Pushing this lid down ejects a pipette's tips: it closes a sliding case and takes the case with it. Heights are from the case's rim.

- Case rim: 133 x 25 mm with 8 mm corners, ears to 137.5 x 11, and a central round of 33.4; walls 1.6. Windows 4 wide, from -9 to -11, lie front and back in the round.
- Central steel neck, 10.03 mm; the lid slides along it.
- Ejector collar: a part ring reaching 14.5 mm from the axis, its edge at +5.8. It pushes with up to 45 N, at any swivel angle.
- Frame: a 14.4 mm socket round the neck, top at -1.3, must stop the lid after 5.2 mm. The rest is 15.2 mm deep and then reaches 0, or +2.4 at x ±18.
- Two springs, 6 mm outside and 5.1 inside, end at +1.5, x ±27, pushing up with under 6 N together.

Autoclaved at 121 °C; make 3,000 a year.

The collar may press anywhere round the neck, so the lid carries a flat round boss 33 mm across, wider than the collar's 14.5 mm reach on every side. Its top is at 5.5 mm when the lid sits on the rim, 0.3 mm below the collar. The springs lift the lid 0.2 mm, until its barbs at -9.2 catch the windows' upper edges at -9, which leaves 0.1 mm of play. Four ribs under it, beside the frame, stiffen it against the 45 N.

The wall is 1.6 mm, so the boss's underside lies at 3.9 mm and meets the frame's socket after 3.9 + 1.3 = 5.2 mm, counted from the lid's seat on the rim. The centre hole is at least 10.3 mm and slides freely on the neck.

PP stands the steam and bends well enough for snaps. Two hooks reach down to the case's windows. They bend about 0.85 mm over 9.2 mm, a strain of at most 1.5 x 1.8 x 0.85 / 9.2² = 2.7%. Tabs inside the rim and ears locate the lid. Pegs of 4.6 mm centre the springs and are cored to avoid sinks.

It is injection moulded, with a slide over each hook's barb.

The model, in CadQuery:

```python
"""Lid."""

import math

import cadquery as cq

DRAFT = 0.6
PITCH = 9
CASE_H, CASE_WALL = 88, 1.6
CASE_TOP = (133, 25, 8)
EAR_SPAN = 137.5
EAR_W = 11
BULGE_R = 16.7
CATCH_Z, CATCH_W, CATCH_H, CATCH_PLAY = 78, 4, 2, 0.2
LID_RISE, LID_EDGE = 5.5, 2.4
LID_HOOK_W, LID_HOOK_Y, LID_HOOK_Z = CATCH_W - 0.4, BULGE_R - CASE_WALL - 0.75, CATCH_Z + CATCH_H / 2 - CATCH_PLAY - CASE_H
CASE_SPRING_X = (-27, 27)
CASE_SPRING_Z = 75.9
CASE_SPRING_D = 6
CASE_SPRING_L = 13.6
NECK_D = 10


def level(z, x=0, y=0, way=1):
    """A sketch plane that looks up or down."""
    return cq.Plane(origin=(x, y, z), xDir=(1, 0, 0), normal=(0, 0, way))


def post(plane, d, length, taper=DRAFT):
    """A round boss or hole that narrows away from the plane."""
    return cq.Workplane(plane).circle(d / 2).extrude(length, taper=taper)


def pad(plane, w, h, length, r=0, taper=DRAFT):
    """An oblong boss or pocket that narrows away from the plane."""
    outline = cq.Sketch().rect(w, h)
    if r:
        outline = outline.vertices().fillet(r).reset()
    return cq.Workplane(plane).placeSketch(outline).extrude(length, taper=taper)


def lid_form(inset=0):
    w, d, r = CASE_TOP
    radius = EAR_SPAN**2 / (8 * (LID_RISE - LID_EDGE))
    arch = (  # arched top
        cq.Workplane("XZ")
        .center(0, LID_RISE - 0.1 - radius)
        .circle(radius - inset)
        .extrude(d, both=True)
    )
    return (
        pad(level(0), w - 2 * inset, d - 2 * inset, LID_RISE, r - inset, taper=2)
        .union(pad(level(0), EAR_SPAN - 2 * inset, EAR_W - 2 * inset, LID_RISE, 3 - inset, taper=2))
        .intersect(arch)
        .union(post(level(0), 2 * (BULGE_R - inset), LID_RISE - inset, taper=2))
    )


lid = lid_form().cut(lid_form(CASE_WALL)).cut(post(level(0), NECK_D + 0.45, LID_RISE))

seat = CASE_SPRING_Z + CASE_SPRING_L - CASE_H
for x in CASE_SPRING_X:  # spring seats and pegs
    lid = (
        lid.union(post(level(seat, x), CASE_SPRING_D + 1, 2.6, taper=0))
        .union(post(level(seat, x, way=-1), CASE_SPRING_D - 1.4, 2.5, taper=3))
        .cut(post(level(seat - 2.5, x), 2.4, 4.5))
    )

rib_h = LID_RISE - 1
rib_flare = 2 * rib_h * math.tan(math.radians(DRAFT))
for side in (-1, 1):
    for y in (8.4, 11.3):  # ribs under the ejector collar, thickest at the top
        lid = lid.union(pad(level(rib_h, 0, side * y, -1), 2 * BULGE_R + 10 + rib_flare, 1.3 + rib_flare, rib_h))
    lid = lid.union(
        pad(level(1.2, side * (EAR_SPAN / 2 - CASE_WALL - 0.9), way=-1), 1.5, EAR_W - 6, 8.5, taper=1)  # tabs in the ears
    ).union(pad(level(0, side * (EAR_SPAN / 2 - CASE_WALL - 0.6)), 3, EAR_W - 2, 1.2, taper=0))
    for x in (-4 * PITCH, 4 * PITCH):  # tabs inside the rim
        lid = lid.union(
            pad(level(0, x, side * (CASE_TOP[1] / 2 - CASE_WALL - 0.4)), 12, 2, 3.4, taper=0)
        ).union(pad(level(0, x, side * (CASE_TOP[1] / 2 - CASE_WALL - 0.8), -1), 12, 1.2, 2.5, taper=2))

# snap hooks
hook_flare = 2 * 20 * math.tan(math.radians(1))
hooks = (
    cq.Workplane("YZ", origin=(0, LID_HOOK_Y, 0))
    .polyline([(-1.2, LID_HOOK_Z - 1.9), (-0.3, LID_HOOK_Z - 1.9), (0.9, LID_HOOK_Z - 0.4), (0.9, LID_HOOK_Z), (0, LID_HOOK_Z),
               (0.4, 0), (1, 0), (1, LID_RISE - 1), (-1.45, LID_RISE - 1)])
    .close()
    .extrude(LID_HOOK_W, both=True)
    .mirror("XZ", (0, 0, 0), union=True)
    .intersect(pad(level(LID_HOOK_Z + 17, way=-1), LID_HOOK_W - 0.1 + hook_flare, 3 * BULGE_R + hook_flare, 20, taper=1))
)

result = lid.union(hooks)
```
